Close the end of a small ABS speaker enclosure, and let the same piece hold that end against a rail of the housing.

The end face is 9.5 x 7.8 mm, with an opening of 7.3 x 5.6 mm, corners 0.6. Take the opening's centre on that face as datum, X along the 9.5 side, Z outward. The rail's bearing face is at X -0.95 and looks towards -X. It starts at Z 1.2 and runs across most of the short side. A foam seal elsewhere pushes the enclosure towards +X, onto the rail. The housing's wall is at Z 2.5 or more from X -2.1 towards +X, but curves in to Z 1.3 at the end face's -X edge.

The joint must be airtight for sound, yet slow changes of air pressure must even out; a stick-on acoustic mesh of 260 rayl, 3 mm across and 0.2 thick, is available for that. The enclosure holds 0.8 cm3 of air. Indoor use, 20,000 a year.

I mould the cap in ABS, like the enclosure, so that one glue suits both. A 1 mm plate covers the end face, and a pilot 0.6 mm deep drops into the opening with 0.1 mm of play. It centres the cap while the glue sets.

The rail needs something to bear on. A tongue 1.2 mm thick and 6 mm long stands 1.4 mm above the plate, with its face at X -0.95. It ends at Z 2.4, so it laps the rail by 1.2 mm and stays 0.1 mm clear of the wall.

For the air pressure there is a 1 mm hole at X 1.8, beside the tongue. Its seat, 3.2 mm across and 0.2 deep, takes the mesh flush. The mesh slows the air enough that the box still acts as closed for speech.

CAD program (CadQuery, mm):

```python
"""Box cap. Shuts the end of the speaker enclosure and carries the tongue for the housing's rail; its origin is the middle of its seat."""

import cadquery as cq

PIN_DRAFT = 0.6
FIT = 0.1  # play between mouldings
CAMERA_Z = 11.8
SPEAKER_Z = 10.4
SPEAKER = (15, 11, 3)
BOX_X = -29.7
BOX_DEEP = 5.4
BOX_WALL = 1.1
BOX = (SPEAKER[0] + 2 * BOX_WALL, SPEAKER[1] + 2 * BOX_WALL)
BOX_BACK, BOX_Z = BOX_X + BOX_DEEP, SPEAKER_Z - BOX[1] / 2
STOOL = ((-28.1, -18.6), (23.9, 32.6), (BOX_Z, CAMERA_Z - 0.2))  # the enclosure's end that the cap shuts: from and to in the product's X, Y and Z
CAP_T, CAP_PILOT, TONGUE = 1, 0.6, (1.2, 1.4, 6)
VENT_X, VENT_HOLE, VENT_D, VENT_T = 1.8, 1, 3, 0.2  # a hole in the cap, under a mesh, evens out the air's pressure in the box


def middle(span):
    return (span[0] + span[1]) / 2


def extent(span):
    return span[1] - span[0]


CHAMBER = (extent(STOOL[0]) - 2 * BOX_WALL, extent(STOOL[2]) - 2 * BOX_WALL)

plate = (
    cq.Workplane("XY")
    .rect(extent(STOOL[0]), extent(STOOL[2]) - FIT)
    .extrude(CAP_T)
    .edges("|Z")
    .fillet(0.4)
)
pilot = (
    cq.Workplane("XY")
    .rect(*(size - FIT for size in CHAMBER))
    .extrude(-CAP_PILOT)
    .edges("|Z")
    .fillet(0.6)
    .faces("<Z")
    .edges()
    .chamfer(0.3)
)
tongue = (
    cq.Workplane("XY", origin=(0, 0, CAP_T))
    .center(BOX_BACK - middle(STOOL[0]) - TONGUE[0] / 2, 0)
    .rect(TONGUE[0], TONGUE[2])
    .extrude(TONGUE[1], taper=PIN_DRAFT)
)
cap = plate.union(pilot).union(tongue)

# vent, and the seat of its mesh
cap = (
    cap.copyWorkplane(cq.Workplane("XY", origin=(0, 0, CAP_T)))
    .pushPoints([(VENT_X, 0)])
    .cboreHole(VENT_HOLE, VENT_D + 2 * FIT, VENT_T)
)

result = cap
```
